This is the floor of a quadcopter's body. It closes the arm joint and carries the payload. Datum: body centre, x to the left, y to the rear, in mm.

- Arms, 8 mm thick, lie on top. M3 screws pass up into them at (±28.5, ±52.5) and (±49.5, ±64).
- Posts stand on M3 screws at (±22.5, -144) and (±18.5, 184).
- A video transmitter takes M3 screws at (±15.25, 108.75) and (±15.25, 139.25).
- Board screws with 5.7 mm heads sit above the floor at (±15.25, ±15.25). A key must reach them from below.
- Two upright camera plates, 3 mm thick, stand on tabs 6 mm long and 2.8 mm deep at (±13.6, -176).
- A receiver, 15 x 24 mm, is taped down at (0, 161).
- Loads, all downward: 120 N of payload at the centre, and 160 N from each arm at (±11, ±36).
- Dry outdoor use; 1,500 a year.

Arms, posts and radios all stand on one flat face, so a single routed sheet does the job. The plate is 3 mm carbon-epoxy sheet, deep enough for the 2.8 mm camera tabs. Phenolic laminate is cheaper and does not conduct under the radios, but it is too weak for the loads, as the sum below shows.

The plate is 377 mm long. It widens to 132 mm in four lobes that cover the arm screws, and narrows to 59 mm or less toward nose and tail. The weakest section is the row of key holes, with 70 mm of width left. Payload and arms bend it with (60 x 37 + 2 x 160 x 16.5) / (70 x 3² / 6) = 71 MPa, which needs a load test. Phenolic laminate is not fit for that test: at the edges of the key holes the stress is about 1.7 times as high, 120 MPa, and the laminate breaks at about 100 MPa in bending. The carbon-epoxy sheet bears about 500 MPa along its fibres, four times the 120 MPa, so they run along and across the plate. That sheet conducts, so the receiver must stay in its heat-shrink and the transmitter on its nylon spacers.

Screw holes are 3.2 mm. The four key holes are 7 mm, wider than the screw heads. The 3.1 x 6.1 mm tab slots have corner reliefs in their long sides, so the tabs bear on flat ends.

The part in CadQuery (millimetres):

```python
"""Bottom plate, routed from 3 mm carbon-epoxy sheet with its fibres along x and y."""

import math
import cadquery as cq

PLATE_T = 3
CORNERS = [(1, -1), (-1, -1), (-1, 1), (1, 1)]  # front left, front right, rear right, rear left
M3_CLEAR = 3.2
LEAD_IN = 0.3
NOSE_POST, INNER_POST, TAIL_POST, ARM_NUT = (22.5, -144), (28.5, 52.5), (18.5, 184), (49.5, 64)
STACK = 30.5  # standard 30.5 mm M3 board pattern
DRIVER_HOLE = 7  # lets a key reach the stack screws
LOBE = [(42, 28, 3), (66, 54.5, 2), (63.5, 75, 3), (56, 84, 3), (47, 84.5, 2)]
BOTTOM_NOSE = [(9, -183, 3), (12, -186, 3), (20, -186, 4), (25, -181, 4), (25, -152, 4), (29.5, -146, 4), (29.5, -84.5, 13)]
BOTTOM_TAIL = [(29.5, 84.5, 13), (29.5, 154, 4), (25.5, 160, 4), (25.5, 191, 6.5), (11, 191, 3), (8, 186, 3)]
BOTTOM_SLOT = [(8.5, 154, 1.5), (13, 158, 1.5), (13, 171, 1.5), (8.5, 176, 1.5)]
NOSE_SLOT = [(8.5, -62.5, 1.1), (15.5, -68.5, 2), (15.5, -84, 2), (5.5, -92, 1.1), (5.5, -83, 1.5), (8.5, -80, 1.5)]
CHEEK_SLOT = [(8.5, -145, 1.5), (12.5, -145, 2), (15.5, -148, 2), (15.5, -166, 1.1), (8.5, -162, 1.5)]
CAMERA_OPENING = [(2.5, -164.5, 2), (5, -161.5, 2), (5, -152, 2), (2.5, -149.5, 2)]
CAMERA_W = 19
PAD_FITTED = 2.6
CHEEK_X = CAMERA_W / 2 + PAD_FITTED
FOOT_TAB = -176
TAB_W = 6
TAB_PLAY = 0.1
RELIEF_R = 1.1
SLOT_W, SLOT_L = PLATE_T + TAB_PLAY, TAB_W + TAB_PLAY
VTX_Y = 124


def outline(corners):
    """A closed wire from (x, y, corner radius)."""
    points = [cq.Vector(x, y) for x, y, _ in corners]
    arcs = []
    for i, (_, _, r) in enumerate(corners):
        corner = points[i]
        back = (points[i - 1] - corner).normalized()
        ahead = (points[(i + 1) % len(points)] - corner).normalized()
        inward = (back + ahead).normalized()
        half_angle = back.getAngle(ahead) / 2
        setback = r / math.tan(half_angle)
        middle = corner + inward * (r / math.sin(half_angle) - r)
        arcs.append([(p.x, p.y) for p in (corner + back * setback, middle, corner + ahead * setback)])
    path = cq.Workplane("XY").moveTo(*arcs[-1][2])
    for start, middle, end in arcs:
        path = path.lineTo(*start).threePointArc(middle, end)
    return path.close()


def flipped(corners, sx=1, sy=1):
    return [(sx * x, sy * y, r) for x, y, r in corners]


def both_sides(half):
    return half + flipped(half, sx=-1)[::-1]


def pair(point):
    return [(sx * point[0], point[1]) for sx in (1, -1)]


def four(point):
    return [(sx * point[0], sy * point[1]) for sx, sy in CORNERS]


STACK_HOLES = four((STACK / 2, STACK / 2))
VTX_HOLES = [(x, y + VTX_Y) for x, y in STACK_HOLES]
END_POSTS = pair(NOSE_POST) + pair(TAIL_POST)
TAB_X = CHEEK_X + PLATE_T / 2


def tab_slot(x, y):
    """The cutter's reliefs lie in the long sides, so that the tab bears on flat ends."""
    w, l = SLOT_W / 2, SLOT_L / 2
    return (
        cq.Workplane("XY", origin=(x, y, 0))
        .moveTo(-w, l)
        .lineTo(w, l)
        .threePointArc((w + RELIEF_R, l - RELIEF_R), (w, l - 2 * RELIEF_R))
        .lineTo(w, 2 * RELIEF_R - l)
        .threePointArc((w + RELIEF_R, RELIEF_R - l), (w, -l))
        .lineTo(-w, -l)
        .threePointArc((-w - RELIEF_R, RELIEF_R - l), (-w, 2 * RELIEF_R - l))
        .lineTo(-w, l - 2 * RELIEF_R)
        .threePointArc((-w - RELIEF_R, l - RELIEF_R), (-w, l))
        .close()
        .extrude(PLATE_T)
    )


def slot_mouth(x, y):
    mouth = cq.Sketch().rect(SLOT_W + 2 * LEAD_IN, SLOT_L + 2 * LEAD_IN).vertices().fillet(RELIEF_R).reset()
    return cq.Workplane("XY", origin=(x, y, PLATE_T)).placeSketch(mouth).extrude(-LEAD_IN, taper=45)


plate = outline(both_sides(BOTTOM_NOSE + flipped(LOBE, sy=-1)[::-1] + LOBE + BOTTOM_TAIL)).extrude(PLATE_T)
for slot in (CHEEK_SLOT, NOSE_SLOT, BOTTOM_SLOT):
    for side in (1, -1):
        plate = plate.cut(outline(flipped(slot, side)).extrude(PLATE_T))
plate = plate.cut(outline(both_sides(CAMERA_OPENING)).extrude(PLATE_T))
for x, y in pair((TAB_X, FOOT_TAB)):
    plate = plate.cut(tab_slot(x, y)).cut(slot_mouth(x, y))

plate = (
    plate.faces(">Z")
    .workplane(origin=(0, 0, 0))
    .pushPoints(END_POSTS + four(INNER_POST) + four(ARM_NUT) + VTX_HOLES)
    .hole(M3_CLEAR)
    .faces(">Z")
    .workplane(origin=(0, 0, 0))
    .pushPoints(STACK_HOLES)
    .hole(DRIVER_HOLE)
)
plate = (
    plate.edges("%CIRCLE")
    .filter(lambda e: e.IsClosed() and math.isclose(2 * e.radius(), M3_CLEAR))
    .chamfer(LEAD_IN)
)

result = plate
```
